- A drone's arm folds through 93 degrees, and its power and signal wires pass through the middle of the joint. This part keeps them off the metal edges and near the arm's axis.
- Wires: a bundle 9.7 mm across, which slides a little and bends at each fold.
- Seat: a 14 mm bore, 12 mm long, in an anodised aluminium sleeve. One end opens at the joint's face, where the other half of the arm closes flat against it. In the arm's outer half, a slot 11 mm wide opens one side of the bore for the last 5.25 mm before that face. The hinge's tongue turns in the slot, 7.3 mm from the bore's axis at the nearest.
- The other end opens in a flat floor, where a tube of 28 mm bore stands.
- It must stay put when the wires are pulled towards the joint.
- One for each half of four joints: 160 a year.

Wires that slide want a smooth, slippery edge, so I turn this from acetal bar.

The bore is 11 mm, which leaves the 9.7 mm bundle free to slide yet nearly centred. Both mouths flare to 13 mm over 2.5 mm of length, so the wires bend over a slope and not a corner.

Outside it is 14.08 mm, a light press in the 14 mm seat, with a tapered nose to start it. Its radius of 7.04 mm clears the hinge's tongue by 0.26 mm, and its wall keeps the wires from the tongue. An 18 mm flange, 1.5 mm thick, rests on the sleeve's floor inside the tube. It stops the liner from being drawn into the joint when the wires pull that way. The body is 11.7 mm long, 0.3 mm short of the joint's face, so it can never hold the two halves of the arm apart.

The part in build123d (millimetres):

```python
"""Wire liner. Keeps the wires off the sleeve's edges and on its axis; origin on the sleeve's floor"""

from build123d import *

LINER_D, LINER_BORE, LINER_MOUTH, LINER_FLARE, LINER_L, LINER_FLANGE, LINER_FLANGE_T = 14.08, 11, 13, 2.5, 11.7, 18, 1.5
LEAD_IN = 0.5
LINER_OUTSIDE = [(LINER_L, LINER_D - 0.4), (LINER_L - LEAD_IN, LINER_D), (0, LINER_D), (0, LINER_FLANGE), (-LINER_FLANGE_T, LINER_FLANGE)]
LINER_INSIDE = [(-LINER_FLANGE_T, LINER_MOUTH), (LINER_FLARE - LINER_FLANGE_T, LINER_BORE), (LINER_L - LINER_FLARE, LINER_BORE), (LINER_L, LINER_MOUTH)]
points = LINER_OUTSIDE + LINER_INSIDE
axis = Axis.Z

with BuildPart() as part:
    with BuildSketch(Plane.XY if axis == Axis.X else Plane.ZX):
        with BuildLine():
            Polyline(*[(x, d / 2) for x, d in points], close=True)
        make_face()
    revolve(axis=axis)

result = part.part
```
